Between a narrow bracket and the wide suction junction that it carries, something must join two screw patterns that don't match. From the common centre line and the junction's lower edge, the bracket is 28 wide, 42 high and 6 thick, with M4 threads at ±9, 13 and 31 up, while the junction's flat face is 78 wide, with M4 threads 9 deep at ±21, 10 and 34 up. Junction, fittings and hoses weigh about 3 kg and shake as the robot drives over wet walls; 50 pads a year are needed, and the junction must come off with the bracket still in place.

A flat plate between the two does it. Four countersunk screws hold it to the bracket from the junction's side, with their heads flush so that the junction lies flat. Four cap screws then go past the bracket into the junction. At ±21 their 7 mm heads clear the bracket's edge by 3.5, so the junction comes off without touching the bracket.

The countersinks set the thickness. They go 2.2 mm deep, and a 5 mm plate leaves 2.8 under the heads. The 3 kg load would ask for less.

At 56 x 46 mm the plate keeps 7 mm from the outer holes' centres to its side edges. It is laser-cut from 6061, then drilled and countersunk in a jig.

The part in build123d (millimetres):

```python
"""Bracket pad."""

from math import radians, tan
from build123d import *

CLEARANCE = {3: 3.4, 4: 4.5, 5: 5.5, 6: 6.6, 8: 9}
SUNK_HEAD = 2.24                 # ISO 10642 head, in diameters
DRILL_POINT = 140
PAD, PAD_SCREWS, PAD_SUNK_SCREWS = (56, 46, 5), [(x, z) for x in (-21, 21) for z in (10, 34)], [(x, z) for x in (-9, 9) for z in (13, 31)]
X = Vector(1, 0, 0)
Y = Vector(0, 1, 0)


def facing(at, z, x=None):
    """A place at `at` whose z points along z."""
    z = Vector(z)
    return Location(Plane(at, x_dir=x or (Y if abs(z.X) > 0.99 else X - z * z.dot(X)), z_dir=z))


def spots(way, level, points):
    """Places on the face that looks along `way`; each point gives the two other coordinates."""
    k = [abs(c) for c in way].index(1)
    return [facing((*p[:k], level, *p[k:]), way) for p in points]


def outline(points, plane=Plane.XY):
    """A closed outline; a third number rounds that corner."""
    with BuildSketch(plane) as sketch:
        with BuildLine():
            Polyline(*[p[:2] for p in points], close=True)
        make_face()
        for p in points:
            if len(p) > 2:
                fillet(sketch.vertices().sort_by_distance(p[:2])[0], p[2])
    return sketch.sketch


def half_section(points):
    """Half the section of a round piece, from (diameter, z); a third number chamfers that corner."""
    flat, corners = [Vector(p[0] / 2, p[1]) for p in points], []
    for k, p in enumerate(points):
        if len(p) > 2:
            corners += [flat[k] + (flat[n % len(flat)] - flat[k]).normalized() * p[2] for n in (k - 1, k + 1)]
        else:
            corners.append(flat[k])
    return outline([(c.X, c.Y) for c in corners], Plane.XZ)


def rectangle(x0, x1, y0, y1, plane=Plane.XY, r=0):
    return outline([(x, y, r) if r else (x, y) for x, y in ((x0, y0), (x1, y0), (x1, y1), (x0, y1))], plane)


def sink(places, steps):
    with BuildPart(mode=Mode.PRIVATE) as tool:
        revolve(half_section([(0, 0), *[(d, -depth) for d, depth in steps]]), Axis.Z)
    with Locations(*places):
        add(tool.part, mode=Mode.SUBTRACT)


def tip(d):
    return d / 2 / tan(radians(DRILL_POINT / 2))


def drill(places, d, depth, blind=False):
    sink(places, [(d, 0), (d, depth), (0, depth + blind * tip(d))])


def clear(places, m, depth):
    drill(places, CLEARANCE[m], depth)


def countersink(places, m, depth):
    sink(places, [(SUNK_HEAD * m, 0), (CLEARANCE[m], (SUNK_HEAD * m - CLEARANCE[m]) / 2), (CLEARANCE[m], depth), (0, depth)])


w, h, t = PAD
with BuildPart() as part:
    extrude(rectangle(-w / 2, w / 2, 0, h, Plane.XZ, 2), t, dir=Y)
    clear(spots(-Y, 0, PAD_SCREWS), 4, t)
    countersink(spots(Y, t, PAD_SUNK_SCREWS), 4, t)

result = part.part
```
